Inside an electrical box, this part backs the left half of a loose 2 mm steel end panel while about 500 N presses on it from outside. It swings in on an air-driven arm, so it should be light, and it must keep the 4.9 kg panel from falling over until the outside clamps shut. With x outward from the box's middle and h above its underside, the arm's bar is 18 wide at x = 447, ends at h = 200, and has M8 threads at h = 210 and 238 with a 6 mm dowel at 224. A block for a small cylinder, which pushes the box's floor down with 157 N, has M6 threads at x = 373 and 417, h = 154. The wall is at x = 598 and the panel's gland opening spans x = 0 to 260, h = 60 to 240. Six a year.

Aluminium keeps the arm's load down: 6061 sheet, 8 mm thick, laser-cut, with holes and pockets finished on the mill. It covers x = 37 to 470 and h = 50 to 250, so its rims back 10 mm of panel above and below the gland opening, and it also backs the panel beside it. The upright between the windows stands at x = 240 to 270, so it bears on 10 mm of panel at the opening's side too. Set 18 mm further in, it would weigh the same, but end 8 mm short of the edge at 260 and back nothing.

Two windows leave rims 30 wide, and a notch of 110 x 84 removes the lower outer corner, where weight hangs furthest from the pivot. Together they bring a 1.9 kg blank down to about 1.0 kg. The price is a springy inner end, which guides a bowed panel more than it flattens it.

All screws are countersunk from the panel's side, so the face stays flat, and a reamed 6 mm hole sets the plate on its bar. Two pockets, 20.1 across and 5.1 deep, take magnets in the top rim at x = 300 and 400, which hold the panel upright.

The model, in build123d:

```python
"""Left inner plate."""

from types import SimpleNamespace as Sizes
from build123d import *

SIDES = (-1, 1)  # left, right
DOWN = (0, 0, -1)
HIGH = (Align.CENTER, Align.CENTER, Align.MAX)
CLEARANCE = {4: 4.5, 5: 5.5, 6: 6.6, 8: 9, 10: 11, 16: 17.5}
SUNK_HEAD, SUNK = 2.24, 0.2  # ISO 10642: head over thread, and how far it lies under the face
LEAD_IN = 0.5
M5_PORT = (5, 0.8)
GAUGE = 2
PRESSER = Sizes(bore=20, stroke=50, out=45, side=36, length=80, rod=10, stands=5, collar=13, piston=10, holes=25.5, port=M5_PORT, ports=(9, 74), thread=5, nose=None)
INNER_X = 413
ARM_OFFSET = 34
INNER_BAR_X = INNER_X + ARM_OFFSET
BAR_SCREW_H = 224
BAR_SCREW_PITCH = 28
INNER_FRAME = Sizes(x=(37, 470), h=(50, 250), thick=8, corner=6, windows=((67, 240), (270, 330)), rim=30, notch=(110, 84))  # the upright between the windows laps the gland opening's edge at 260; the notch is in its lower outer corner
WINDOW_R = 10
MAGNET_D, MAGNET_T, MAGNET_PLAY, MAGNET_XS, MAGNET_H = 20, 5, 0.1, (300, 400), 235  # they hold the loose panel up, well away from seams and switches
PRESSER_X = 395
PRESSER_BLOCK = (60, 40, 20)
PRESSER_SCREW_PITCH = 44
SHOE_T = 12
PRESSER_H = GAUGE + SHOE_T + PRESSER.out + PRESSER.stands


def on(normal, points):
    """Places on a face that looks along normal."""
    return Locations(*[Plane(tuple(p), z_dir=normal).location for p in points])


def drilled(d, depth):
    Cylinder(d / 2, depth, align=HIGH, mode=Mode.SUBTRACT)


def reamed(d, depth):
    drilled(d, depth)
    Cone(d / 2, d / 2 + LEAD_IN, LEAD_IN, align=HIGH, mode=Mode.SUBTRACT)


def countersunk(m, through):
    drilled(CLEARANCE[m], through)
    mouth = SUNK_HEAD * m / 2 + SUNK
    Cone(CLEARANCE[m] / 2, mouth, mouth - CLEARANCE[m] / 2, align=HIGH, mode=Mode.SUBTRACT)


def handed(part, side):
    """The right-hand piece, or its mirror image."""
    with BuildPart() as piece:
        add(part if side > 0 else mirror(part, Plane.YZ, mode=Mode.PRIVATE))
    return piece.part


def level(spots, z):
    return [(x, y, z) for x, y in spots]


BAR_SCREW_HS = [BAR_SCREW_H + s * BAR_SCREW_PITCH / 2 for s in SIDES]
INNER_SCREW_SPOTS = [(INNER_BAR_X, h) for h in BAR_SCREW_HS]
MAGNET_SPOTS = [(x, MAGNET_H) for x in MAGNET_XS]
PRESSER_BLOCK_H = PRESSER_H + PRESSER.length
PRESSER_SPOTS = [(PRESSER_X + s * PRESSER_SCREW_PITCH / 2, PRESSER_BLOCK_H + PRESSER_BLOCK[2] / 2) for s in SIDES]


def frame_outline(frame):
    (x0, x1), (h0, h1) = frame.x, frame.h
    with BuildSketch() as outline:
        with Locations(((x0 + x1) / 2, (h0 + h1) / 2)):
            Rectangle(x1 - x0, h1 - h0)
        if frame.notch:  # it takes weight off the arm's far end
            with Locations((x1, h0)):
                Rectangle(*frame.notch, align=(Align.MAX, Align.MIN), mode=Mode.SUBTRACT)
        chamfer(outline.vertices(), frame.corner)
        for start, end in frame.windows:
            with Locations(((start + end) / 2, (h0 + h1) / 2)):
                RectangleRounded(end - start, h1 - h0 - 2 * frame.rim, WINDOW_R, mode=Mode.SUBTRACT)
    return outline.sketch


INNER_HAND = {-1: -1, 1: 1}
side = INNER_HAND[-1]

thick = INNER_FRAME.thick
with BuildPart() as plate:
    extrude(frame_outline(INNER_FRAME), amount=thick)
    with on(DOWN, level(INNER_SCREW_SPOTS, 0)):
        countersunk(8, thick)
    with on(DOWN, level(PRESSER_SPOTS, 0)):
        countersunk(6, thick)
    with on(DOWN, [(INNER_BAR_X, BAR_SCREW_H, 0)]):
        reamed(6, thick)
    with on(DOWN, level(MAGNET_SPOTS, 0)):
        drilled(MAGNET_D + MAGNET_PLAY, MAGNET_T + MAGNET_PLAY)

result = handed(plate.part, side)
```
